Design the piece that closes the top of a plank wall under a gutter. It hides the top plank's tongue and lets one screw at each end hold both.

Datum: the root of that tongue. The tongue is 16 mm thick and 22 mm high. The plank is 21.5 mm thick; its shoulder slopes in from 6 to 3.25 mm below the datum. The gutter's underside is 30 mm above the datum, and paint on the planks may raise the stack by 2 mm. The wall runs between posts 2,365 mm apart. At each post a channel, 22.5 mm wide inside, has its floor 3 mm from the post. Its inner leg has a 5.2 mm hole for a 4.2 mm tapping screw, 12 mm above the datum before paint and 20 mm from the post. The tongue has a 3.3 mm pilot to match.

Wind brings about 90 N to each end of the top plank. Temperature may change by 40 K after fitting. There are two in each canopy, so 3,000 a year.

A U-shaped strip that drops over the tongue does this, once the top plank's pilots are left out as below. It is extruded in 6063-T6 with 1.5 mm walls, sawn to 2,353 mm and powder coated.

Its outside is 21.5 mm wide, flush with the plank and free to enter the channels. The top lies on the tongue and adds only 1.5 mm, so 6.5 mm remains under the gutter, of which paint may take 2 mm. The sides reach 3 mm below the tongue's root and so cover it fully. Small beads at the mouth leave 16.8 mm, which centres the cap on the 16 mm tongue.

Each end stops 3 mm from the channel's floor; the whole strip grows about 2.2 mm over 40 K. The screws leave it only 0.5 mm of play at each end, but the gutter, also of aluminium and screwed to the same posts, grows alike and takes them along.

The cap comes without pilots. One made beforehand, 14 mm from each end, would line up with the channel's hole only before paint. Paint may lift the stack by 2 mm and the screw has 0.5 mm of play in the channel's hole, so it could miss such a pilot by 1.5 mm. Instead, the fitter drills 3.3 mm through the middle of the channel's hole into cap and tongue once the wall is stacked, and the screw then goes through the cap into the tongue. The top plank's designer is asked to leave out the tongue's 3.3 mm pilots too: up to 2 mm away, the fitter's drill would run into them. The upper edges are rounded by 1 mm.

The part in FreeCAD (millimetres):

```python
"""Rear cap."""

import FreeCAD as App
import Part
from FreeCAD import Vector

WIDTH = 5060
POST, EDGE_R = 110, 1
POST_Y = (WIDTH - POST) / 2
REAR_SPAN = POST_Y - POST
PLANK_T = 21.5
TONGUE = 22
BEAD_GAP = 16.8
BEAD_H = 2.3
CAP_T, CAP_END, CAP_LAP = 1.5, 6, 3
CAP = TONGUE + CAP_T

FACE = PLANK_T / 2


def groove_lip(inside, low=0):
    """Half of a groove. The bead at its mouth guides the tongue."""
    return [(inside, TONGUE), (inside, low + BEAD_H), (BEAD_GAP / 2, low + BEAD_H), (BEAD_GAP / 2, low + BEAD_H / 2), (inside, low), (FACE, low)]


def cap(span, gap=CAP_END):
    """It has no pilots: the fitter drills them through the channels' holes once the wall is stacked."""
    half = groove_lip(FACE - CAP_T, -CAP_LAP) + [(FACE, CAP)]
    section = half + [(-y, z) for y, z in reversed(half)]
    end = span / 2 - gap
    points = [Vector(-end, y, z) for y, z in section]
    profile = Part.Face(Part.makePolygon(points + points[:1]))
    body = profile.extrude(Vector(2 * end, 0, 0))
    top_edges = [
        e for e in body.Edges
        if e.BoundBox.ZMin > CAP - 0.01 and e.BoundBox.YLength < 0.01
    ]
    return body.makeFillet(EDGE_R, top_edges)


result = cap(REAR_SPAN)
Part.show(result)
```
